A drone's front legs are tied by a crossbar that also carries two small radars. Design one half of the clamp that joins bar and leg; the opposite half is its mirror image.

- Datum: where the two axes cross. X runs along the bar, and the leg lies in the XY plane. The halves meet at Z = 0.
- Leg: 25 mm tube, continuous, leaning 8.9° from Y toward the bar.
- Bar: 20 mm tube, starting at X = 16, with a 4.5 mm hole along Z at X = 28.
- Load: the splayed legs pull about 80 N along the bar on a heavy landing. The radars weigh 110 g each.
- The clamp must go on with the leg already fitted.
- Mud, spray and sun.
- 800 of this half a year.

Two shells closed from either side fit round a leg that is already in place. Each is moulded in glass-filled nylon with 3 mm walls and draws straight off its mould, with 1° of draft on the ends.

The shell covers 48 mm of the leg and runs out to X = 42, so it holds 26 mm of the bar. Its face stops 0.4 mm short of the middle plane. The pair therefore keeps a 0.8 mm gap, and the bolts squeeze the tubes instead of plastic on plastic.

An M4 bolt passes through the bar's own hole, so the 80 N pull does not depend on friction. An M3 bolt at (22, 17.5) closes the shells close beside the leg. It stands on a 2.6 mm web in the corner between the tubes, and a second web fills the corner below the bar.

The model, in FreeCAD:

```python
"""Tee shell A. One half of the clamp between leg and crossbar; side 1 is the half toward +Z."""

import math
import FreeCAD as App
import Part
from FreeCAD import Vector


def sin(angle):
    return math.sin(math.radians(angle))


def cos(angle):
    return math.cos(math.radians(angle))


def tan(angle):
    return math.tan(math.radians(angle))


UP, DOWN = Vector(0, 0, 1), Vector(0, 0, -1)
RIGHT = Vector(1, 0, 0)
CLEAR = {3: 3.4, 4: 4.5, 5: 5.5, 6: 6.6}


def rod(at, way, d, length, end_d=None):
    """A round boss or hole from that place; with end_d it is tapered."""
    if end_d:
        return Part.makeCone(d / 2, end_d / 2, length, at, way)
    return Part.makeCylinder(d / 2, length, at, way)


def pad(points, height, taper):
    """A plate on XY with a convex outline, its sides leaning in by the taper."""
    corners = [Vector(x, y, 0) for x, y in points]
    inset = height * tan(taper)
    top = []
    for k, corner in enumerate(corners):
        back = (corners[k - 1] - corner).normalize()
        on = (corners[(k + 1) % len(corners)] - corner).normalize()
        top.append(corner + (back + on) * (inset / back.cross(on).Length) + UP * height)
    return Part.makeLoft([Part.makePolygon(p + p[:1]) for p in (corners, top)], True, True)


DRAFT = 1
SKID_D = 25
SKID_SPLAY = 10
SKID_TOE = 1.3
LEG_RAKE = 20.7


def leg_way(side, end):
    """Up along the front (end -1) or rear leg."""
    along = Vector(side * sin(SKID_TOE), cos(SKID_TOE), 0)
    up = Vector(-side * cos(SKID_TOE) * sin(SKID_SPLAY), sin(SKID_TOE) * sin(SKID_SPLAY), cos(SKID_SPLAY))
    return up * cos(LEG_RAKE) - along * (end * sin(LEG_RAKE))


CROSSBAR_D = 20
TEE_WALL, TEE_HALF, TEE_BRANCH, TEE_SCREW, TEE_GAP = 3, 24, 42, 28, 0.4
TEE_LEG = Vector(-leg_way(1, -1).x, math.sqrt(1 - leg_way(1, -1).x ** 2), 0)
TEE_SCREWS = [(TEE_SCREW, 0, 4, CROSSBAR_D / 2 + TEE_WALL + 0.6), (22, 17.5, 3, 4)]  # place, size, height of the seat
TEE_GUSSET = [(8, -5), (22, -5), (22, -12), (12, -22), (8, -22)]
side = 1

# The crossbar's rods start at the far end, which puts their seams on the underside
shell = rod(TEE_LEG * -30, TEE_LEG, SKID_D + 2 * TEE_WALL, 60)
shell = shell.fuse(rod(RIGHT * 50, RIGHT * -1, CROSSBAR_D + 2 * TEE_WALL, 50))
for x, y, size, seat in TEE_SCREWS:
    shell = shell.fuse(rod(Vector(x, y, 0), UP, 2 * size + 2.5, seat, end_d=2 * size + 2))
shell = shell.fuse(pad([(10, 5), (26, 5), (26, 17.5), (22, 21.5), (10, 21.5)], TEE_SCREWS[1][3] - 1, taper=2))
shell = shell.fuse(pad(TEE_GUSSET, TEE_WALL, taper=2))
shell = shell.cut(rod(TEE_LEG * -31, TEE_LEG, SKID_D, 62))
shell = shell.cut(rod(RIGHT * 51, RIGHT * -1, CROSSBAR_D, 51))

# Trim the drafted ends, then the half below the gap
for at, out in ((TEE_LEG * TEE_HALF, TEE_LEG), (TEE_LEG * -TEE_HALF, TEE_LEG * -1), (RIGHT * TEE_BRANCH, RIGHT)):
    shell = shell.cut(rod(at, out + UP * tan(DRAFT), 200, 60))
shell = shell.cut(rod(UP * TEE_GAP, DOWN, 200, 60))

for x, y, size, seat in TEE_SCREWS:
    shell = shell.cut(rod(Vector(x, y, seat), DOWN, CLEAR[size], seat))
shell = shell.removeSplitter()
if side < 0:
    shell = shell.mirror(Vector(0, 0, 0), UP)

result = shell
Part.show(result)
```
